Please design the output-side half of a small gear housing, 2,000 a year. Datum is its joint face on the input axis: y up, depth toward the host machine. The output axis is at y -45.

- Output: 47 x 14 ball bearing at depth 22 to 36, with a 35 x 7 lip seal outside it.
- Input: 22 x 7 bearing at depth 22 to 29, free to slide, closed by a 24 x 7 cap.
- Gears: 81 mm wheel at depth 3 to 19; 12.2 mm pinion at 2 to 22.
- Host: face at depth 44, bore 63 H7 on the output axis, four M6 screws on an 82 circle at 45°.
- Cover: M5 x 35 screws arrive at (±31.5, -4) and leave into it at (±24.5, -87.4); 4 mm dowels at (±35.5, -11.5).

The output bearing pushes sideways with up to 2.9 kN. The housing runs up to 50 K warm, holds grease and sees spray.

The bearings slide in their seats with 0.01 mm of play, and that has to survive 50 K of warming. Aluminium would open the 47 mm seat by another 0.026 mm; grey iron grows almost with the steel ring. It is sand-cast with 2° of draft and walls about 7.5 mm thick round the wheel.

Both bearing seats are bored from the joint face, so one set-up fixes their 45 mm distance. The 22 mm seat runs through to the cap, which lets that bearing float. A 32 mm bore between the output bearing and the seal leaves a shoulder for each.

The gear room is 22 mm deep. Behind it, three grease pockets lie between the four M6 holes and leave 6 mm of iron at the host's face. The M6 threads are 12 mm long and blind, so no grease escapes along them. The lower cover screws sit in 9 mm counterbores, below the mounting face. A 3 mm pilot on that face enters the host's bore.

The part in build123d (millimetres):

```python
"""Gear case. The origin is the brief's datum, with Y up; depth runs toward -Z."""

import math
from build123d import *

PITCH = {2: 0.4, 3: 0.5, 4: 0.7, 5: 0.8, 6: 1.0}  # ISO metric coarse
CLEAR = {2: 2.4, 3: 3.4, 4: 4.5, 5: 5.5, 6: 6.6}  # ISO 273 medium
POINT = math.tan(math.radians(31))  # depth of a 118 degree drill point for each mm of radius
OUTPUT_BEARING = (20, 47, 14)  # 6204: bore, outside, width
NOSE_BEARING = (8, 22, 7)  # 608
OUTPUT_SEAL = (20, 35, 7)  # DIN 3760
NOSE_CAP = (24, 7)  # sealing cap: outside, width
DOWEL_D = 4
DOWEL_DRILL = 3.8
DOWEL_REAMED = 6.5
H6 = 0.01
SLIP = 0.03
LEAD_IN, SMALL_LEAD_IN = 0.5, 0.3
SAND_DRAFT = 2
CENTRES = 45
CASE_L = 44
BULGE_R, LOBE_R = 51.5, 26.5
SHOULDER_W, SHOULDER_TOP, SHOULDER_R = 80, 6, 7
BLEND_R, EDGE_R = 4, 1.5
BOSS_X, BOSS_Y, BOSS_R = 31.5, -4, 8.5
EAR_CIRCLE_R, EAR_ANGLE = 49, 30  # lower screw lugs
CASE_SCREW_L, CASE_SCREW_GRIP, CASE_COUNTERBORE_D = 35, 25, 9
ROOM_R = 44
ROOM_LOBE_R = 19
CASE_ROOM = 22
POCKET_R, POCKET_W, FLOOR_T = 36, 13, 6  # grease pockets round the bearing bosses
CASE_POCKETS = [(-22, 44), (158, 44), (248, 44)]  # start and sweep
DOWEL_X, DOWEL_Y = 35.5, -11.5  # in the thick of the shoulders
MOUTH_EDGE = 0.3  # chamfer on the screw holes of the mounting face
PILOT_D, PILOT_H, MOUNT_CIRCLE_D, MOUNT_THREAD_L = 63, 3, 82, 12  # mounting face; the 62.4 mm pinion on the output shaft's outer end passes through the host's bore for the pilot
SEAL_STOP_D = 32
OUTPUT_AXIS = (0, -CENTRES)
BOSS_HOLES = [(side * BOSS_X, BOSS_Y) for side in (-1, 1)]
EAR_HOLES = [(side * EAR_CIRCLE_R * math.sin(math.radians(EAR_ANGLE)), -CENTRES - EAR_CIRCLE_R * math.cos(math.radians(EAR_ANGLE))) for side in (-1, 1)]
DOWEL_HOLES = [(side * DOWEL_X, DOWEL_Y) for side in (-1, 1)]
OUTPUT_SEAT = -CASE_ROOM - OUTPUT_BEARING[2]
SEAL_SEAT = -CASE_L - PILOT_H + LEAD_IN + OUTPUT_SEAL[2]
CAP_SEAT = -CASE_L + LEAD_IN + NOSE_CAP[1]
CASE_THREAD_L = CASE_SCREW_L - CASE_SCREW_GRIP + 1.5
UP = (Align.CENTER, Align.CENTER, Align.MIN)
CENTRE = [(0, 0)]


def polar(radius, angle, centre=(0, 0)):
    return centre[0] + radius * math.cos(math.radians(angle)), centre[1] + radius * math.sin(math.radians(angle))


MOUNT_HOLES = [polar(MOUNT_CIRCLE_D / 2, 45 + 90 * k, OUTPUT_AXIS) for k in range(4)]


def half_section(points):
    """A turned outline from (diameter, z) points."""
    return Face(Wire.make_polygon([(d / 2, 0, z) for d, z in points]))


def wrapped(circles, grow):
    """An outline that runs anticlockwise round (centre, radius) circles; a negative radius is a hollow blend."""
    circles = [(centre, radius + grow) for centre, radius in circles]
    pairs = list(zip(circles, circles[1:] + circles[:1]))
    normals = [math.degrees(math.atan2(b[1] - a[1], b[0] - a[0]) - math.acos(round((ra - rb) / math.dist(a, b), 9))) for (a, ra), (b, rb) in pairs]
    with BuildSketch() as outline:
        with BuildLine():
            for ((a, ra), (b, rb)), first, last in zip(pairs, normals[-1:] + normals, normals):
                sweep = (last - first) % math.copysign(360, ra)
                ThreePointArc(*(polar(ra, first + sweep * k / 2, a) for k in range(3)))
                if math.dist(polar(ra, last, a), polar(rb, last, b)) > 0.01:
                    Line(polar(ra, last, a), polar(rb, last, b))
        make_face()
    return outline.face()


def bulge_blends(radius, distance, angle, bulge_r):
    """The blends before and after a lobe that stands out of the bulge."""
    reach = radius + BLEND_R, bulge_r + BLEND_R
    spread = math.degrees(math.acos((reach[1] ** 2 + distance**2 - reach[0] ** 2) / (2 * distance * reach[1])))
    before, after = ((polar(reach[1], angle + way * spread, OUTPUT_AXIS), -BLEND_R) for way in (-1, 1))
    return [before, (polar(distance, angle, OUTPUT_AXIS), radius), after, (OUTPUT_AXIS, bulge_r)]


def case_outline(grow=0.0, ears=True):
    """The case at its seam: bulge, top lobe, shoulders and the two lower lugs."""
    side, top = SHOULDER_W / 2 + BLEND_R, SHOULDER_TOP + BLEND_R
    shoulder = [((side, math.sqrt((BULGE_R + BLEND_R) ** 2 - side**2) - CENTRES), -BLEND_R), ((SHOULDER_W / 2 - SHOULDER_R, SHOULDER_TOP - SHOULDER_R), SHOULDER_R),
                ((math.sqrt((LOBE_R + BLEND_R) ** 2 - top**2), top), -BLEND_R)]
    circles = [*shoulder, ((0, 0), LOBE_R), *[((-x, y), radius) for (x, y), radius in reversed(shoulder)], (OUTPUT_AXIS, BULGE_R)]
    for angle in (270 - EAR_ANGLE, 270 + EAR_ANGLE) if ears else ():
        circles += bulge_blends(BOSS_R, EAR_CIRCLE_R, angle, BULGE_R)
    return wrapped(circles, grow)


def room_outline(grow=0.0):
    return wrapped(bulge_blends(ROOM_LOBE_R, CENTRES, 90, ROOM_R), grow)


def pocket_outline(start, sweep):
    with BuildSketch() as pocket:
        SlotArc(Edge.make_three_point_arc(*(polar(POCKET_R, start + sweep * k / 2, OUTPUT_AXIS) for k in range(3))), POCKET_W)
    return pocket.face()


def level(z):
    return Pos(0, 0, z)


def drafted(outline, z, height, draft):
    """A solid that rises or sinks from an outline at z and narrows as it goes."""
    solid = Solid.extrude_taper(outline if outline.normal_at().Z > 0 else -outline, (0, 0, abs(height)), draft)
    return (solid if height > 0 else solid.mirror(Plane.XY)).moved(level(z))


def bore(diameter, z0, z1, places=CENTRE):
    with Locations(*[(x, y, min(z0, z1)) for x, y in places]):
        Cylinder(diameter / 2, abs(z1 - z0), align=UP, mode=Mode.SUBTRACT)


def hollow(points, places=CENTRE):
    """Cuts a turned hollow, given as (diameter, z) points, which it joins to the axis at both ends."""
    cutter = Solid.revolve(half_section([(0, points[0][1]), *points, *([(0, points[-1][1])] if points[-1][0] else [])]), 360, Axis.Z)
    with Locations(*places):
        add(cutter, mode=Mode.SUBTRACT)


def seat(diameter, mouth, floor, places=CENTRE):
    """A bored seat with a lead-in at its mouth."""
    way = math.copysign(LEAD_IN, floor - mouth)
    hollow([(diameter + 2 * LEAD_IN, mouth), (diameter, mouth + way), (diameter, floor)], places)


def broken_mouth(diameter, mouth, edge, places):
    """A chamfer on holes that begin at z = mouth; edge is negative toward -Z."""
    hollow([(diameter + 2 * abs(edge), mouth), (diameter, mouth + edge)], places)


def tap_drill(size, thread_l):
    """Diameter and full depth of the hole under a blind thread."""
    return round(size - PITCH[size], 1), thread_l + 2.5 * PITCH[size]


def tapped(size, mouth, thread_l, places=CENTRE):
    """A blind thread from z = mouth; thread_l is negative toward -Z."""
    way = math.copysign(1, thread_l)
    core, depth = tap_drill(size, abs(thread_l))
    hollow([(size, mouth), (size, mouth + thread_l), (core, mouth + thread_l), (core, mouth + way * depth), (0, mouth + way * (depth + core / 2 * POINT))], places)


def rounded_end(solid, z, radius):
    return solid.fillet(radius, [edge for edge in solid.edges() if abs(edge.center().Z - z) < 1e-3])


def gear_room(way, depth, pockets, floor):
    """The room for the gears and the grease pockets behind it."""
    with BuildPart(mode=Mode.PRIVATE) as room:
        add(rounded_end(drafted(room_outline(), 0, way * depth, SAND_DRAFT), way * depth, 0.7))
        for start, sweep in pockets:
            add(rounded_end(drafted(pocket_outline(start, sweep), way * depth, floor - way * depth, SAND_DRAFT), floor, 3))
    return room.part


def case_casting():
    with BuildPart() as casting:
        add(rounded_end(drafted(case_outline(), 0, -CASE_L, SAND_DRAFT), -CASE_L, EDGE_R))
        add(gear_room(-1, CASE_ROOM, CASE_POCKETS, FLOOR_T - CASE_L), mode=Mode.SUBTRACT)
    return casting.part


def dowel_pilots(way, places):
    drilled = DOWEL_REAMED + 1
    hollow([(DOWEL_DRILL, 0), (DOWEL_DRILL, way * drilled), (0, way * (drilled + DOWEL_DRILL / 2 * POINT))], places)


def dowel_holes(size, way, places):
    dowel_pilots(way, places)
    bore(size, 0, way * DOWEL_REAMED, places)
    broken_mouth(size, 0, way * SMALL_LEAD_IN, places)


with BuildPart() as case:
    add(case_casting())
    with Locations((*OUTPUT_AXIS, -CASE_L - PILOT_H)):
        Cylinder((PILOT_D - SLIP) / 2, PILOT_H, align=UP)
    chamfer(case.edges().group_by(Axis.Z)[0], LEAD_IN)
    seat(OUTPUT_BEARING[1] + H6, -CASE_ROOM, OUTPUT_SEAT, [OUTPUT_AXIS])
    seat(OUTPUT_SEAL[1], -CASE_L - PILOT_H, SEAL_SEAT, [OUTPUT_AXIS])
    bore(SEAL_STOP_D, SEAL_SEAT, OUTPUT_SEAT, [OUTPUT_AXIS])
    seat(NOSE_CAP[0], -CASE_L, CAP_SEAT)
    seat(NOSE_BEARING[1] + H6, CAP_SEAT, -CASE_ROOM)
    dowel_holes(DOWEL_D, -1, DOWEL_HOLES)
    tapped(5, 0, -CASE_THREAD_L, BOSS_HOLES)
    bore(CLEAR[5], 0, -CASE_L, EAR_HOLES)
    bore(CASE_COUNTERBORE_D, -CASE_SCREW_GRIP, -CASE_L, EAR_HOLES)
    tapped(6, -CASE_L, MOUNT_THREAD_L, MOUNT_HOLES)
    broken_mouth(CASE_COUNTERBORE_D, -CASE_L, MOUTH_EDGE, EAR_HOLES)
    broken_mouth(6, -CASE_L, MOUTH_EDGE, MOUNT_HOLES)

result = case.part
```
